The chute that feeds balls to a launcher's wheels swings on this pin as the launcher tilts. The pin spans two sheet metal sides whose inner faces are 143 mm apart, each with a 4.5 mm hole on the pin's axis for an M4 screw from outside. Measured from the right-hand face, the chute's plastic tube reaches from 55.3 to 142.7 mm; its bore is 8.2 mm at both ends and wider between. The tube is slid on from the left before that side is fitted, and must not wander sideways by more than 1 mm. Allow 50 N for the knock of a falling ball, and expect damp and grit. 10,000 pins are needed a year.

The pin does two jobs: it is a bearing for slow swinging, and it fixes the chute's place sideways. I turn both from one bar of 6061, which doesn't rust, rather than add a loose spacer. A 10 mm collar fills the first 55.1 mm and ends in a shoulder. The chute then has 0.2 mm of play there and 0.3 mm at the far side, 0.5 mm in all.

The journal is 7.9 mm, so the bore keeps 0.3 mm of play and some grit won't bind it. Its end has a 0.5 mm chamfer for sliding the chute on. With the whole 50 N at the step, the bending moment is 50 × 55.1 × 87.9 / 143 = 1.7 N m, or 35 MPa.

Both ends are tapped M4, 9 mm deep. They are faced and tapped close to the collet, and the slender journal is turned against the tailstock.

CAD program (CadQuery, mm):

```python
"""Chute pivot. Screwed between the right-hand metal side (the carrier) and the left-hand one (the cheek); its shoulder keeps the chute in the wheels' plane."""

import cadquery as cq

LEAD_IN = 0.5
HEAD_X = 74.5
CARRIER_T = 3
CARRIER_X = CARRIER_T - HEAD_X
WHEEL_X = 28
CHUTE_HALF = 44.2
PIVOT_D = 7.9
PIVOT_COLLAR_D = 10
PIVOT_THREAD = 9

CHEEK_X = HEAD_X - CARRIER_T
PIVOT_L, PIVOT_COLLAR_L = CHEEK_X - CARRIER_X, WHEEL_X - CHUTE_HALF - 0.2 - CARRIER_X


def tapped(body, end, d, drill, depth):
    """A blind thread from the end face, with the drill's hole beyond it."""
    return body.faces(end).workplane(origin=(0, 0, 0)).cboreHole(drill, d, depth, depth + 3)


pivot = (
    cq.Workplane("XY")
    .circle(PIVOT_D / 2)
    .extrude(PIVOT_L)
    .faces(">Z")
    .chamfer(LEAD_IN)
    .union(cq.Workplane("XY").circle(PIVOT_COLLAR_D / 2).extrude(PIVOT_COLLAR_L))
)
pivot = tapped(pivot, "<Z", 4, 3.3, PIVOT_THREAD)
pivot = tapped(pivot, ">Z", 4, 3.3, PIVOT_THREAD)

result = pivot
```
